- Purpose: holds a small LED board upright behind a lens at a robot's front corner.
- Datum: the top of the chassis deck, at the centre of a castor's bolt pattern; "ahead" is towards the lens.
- Fixing points: two of the castor's M6 bolts, 76.4 mm apart on a line across the datum. No other holes in the deck are free.
- Board: 80 x 24 x 1.6 mm, weighing a few grams. Its centre is 54.7 mm above the deck and its back 26.1 mm ahead of the bolt line. It has two M3 holes, 30 mm either side of its centre and 7 mm below it.
- A plug enters the middle of the board's back and must come off by hand.
- Vibration from a hard indoor floor.
- 600 a year.

With a load of a few grams, position matters more than strength. One L of 1.9 mm sheet does it: 5052-H32 aluminium, laser-cut and bent once with a 2.5 mm inside radius.

The foot is 30 mm deep and shares the two castor bolts through 6.6 mm holes. The width of 94 mm leaves about 5.5 mm of metal beyond each hole.

The upright's front face stands 20 mm ahead of the bolts. Two 8 mm clinch posts, pressed into 4.2 mm holes, bring the board's back to 26.1 mm and keep its soldered side off the metal.

The upright ends level with the board's centre, as both screws lie below it. A notch 36 mm wide and 22 mm deep, open at the top, leaves room for plug and fingers. The four outer corners are rounded to 4 mm, and so are the two at the notch's mouth: left square, they would stand just where fingers reach for the plug.

The part in build123d (millimetres):

```python
"""Light bracket. Its foot shares two opposite bolts of a front castor; the board faces -y."""

import math
from build123d import *

SHEET = 1.9  # aluminium sheet
PLATE = 6.35  # 1/4 inch plate
BEND_R = 2.5
CLEAR = {2: 2.4, 3: 3.4, 4: 4.5, 5: 5.5, 6: 6.6, 8: 9}
CASTOR_H = 85
CASTOR_BOLTS = 54
DECK_Z = CASTOR_H
DECK_TOP = DECK_Z + PLATE


def pair(x, y):
    return [(-x, y), (x, y)]


BOARD_EDGE = 5
CLINCH_POST_D = 4.2
LIGHT_BOARD, LIGHT_BOARD_Z = (80, 24), 146
LIGHT_BRACKET_W, LIGHT_BRACKET_FOOT, LIGHT_BRACKET_REACH = 94, 10, 20
CUT = Mode.SUBTRACT


def circles(d, points):
    with BuildSketch() as pattern:
        with Locations(*points):
            Circle(d / 2)
    return pattern.sketch


def bent_section(points, t, r=BEND_R):
    """The section of a bent sheet. The points follow one face, and the metal lies to their left."""
    face = [Vector(p) for p in points]
    ways = [(b - a).normalized() for a, b in zip(face, face[1:])]
    lefts = [Vector(-w.Y, w.X) for w in ways]
    mitres = [lefts[0], *((a + b) / (1 + a.dot(b)) for a, b in zip(lefts, lefts[1:])), lefts[-1]]
    back = [p + m * t for p, m in zip(face, mitres)]
    with BuildSketch() as section:
        Polygon(*face, *back[::-1], align=None)
        for k in range(1, len(face) - 1):
            outer, inner = (face, back) if ways[k - 1].cross(ways[k]).Z > 0 else (back, face)
            fillet(section.vertices().sort_by_distance(outer[k])[0], r + t)
            fillet(section.vertices().sort_by_distance(inner[k])[0], r)
    return section.sketch


LIGHT_BOARD_HOLES = pair(LIGHT_BOARD[0] / 2 - 2 * BOARD_EDGE, BOARD_EDGE - LIGHT_BOARD[1] / 2)

height = LIGHT_BOARD_Z - DECK_TOP
with BuildPart() as bracket:
    with BuildSketch(Plane.YZ):
        add(bent_section([(-LIGHT_BRACKET_REACH, height), (-LIGHT_BRACKET_REACH, 0), (LIGHT_BRACKET_FOOT, 0)], SHEET))
    extrude(amount=LIGHT_BRACKET_W / 2, both=True)
    with GridLocations(CASTOR_BOLTS * math.sqrt(2), 0, 2, 1):
        Hole(CLEAR[6] / 2)
    with BuildSketch(Plane.XZ):
        add(circles(CLINCH_POST_D, [(x, height + y) for x, y in LIGHT_BOARD_HOLES]))
        with Locations((0, height)):  # way for the plug
            RectangleRounded(36, 44, 6)
    extrude(amount=LIGHT_BRACKET_REACH, mode=CUT)
    # After the notch, so that the corners at its mouth are rounded too
    fillet(bracket.edges().filter_by(Axis.Y).group_by(Axis.Z)[-1] + bracket.edges().filter_by(Axis.Z).group_by(Axis.Y)[-1], 4)

result = bracket.part
```
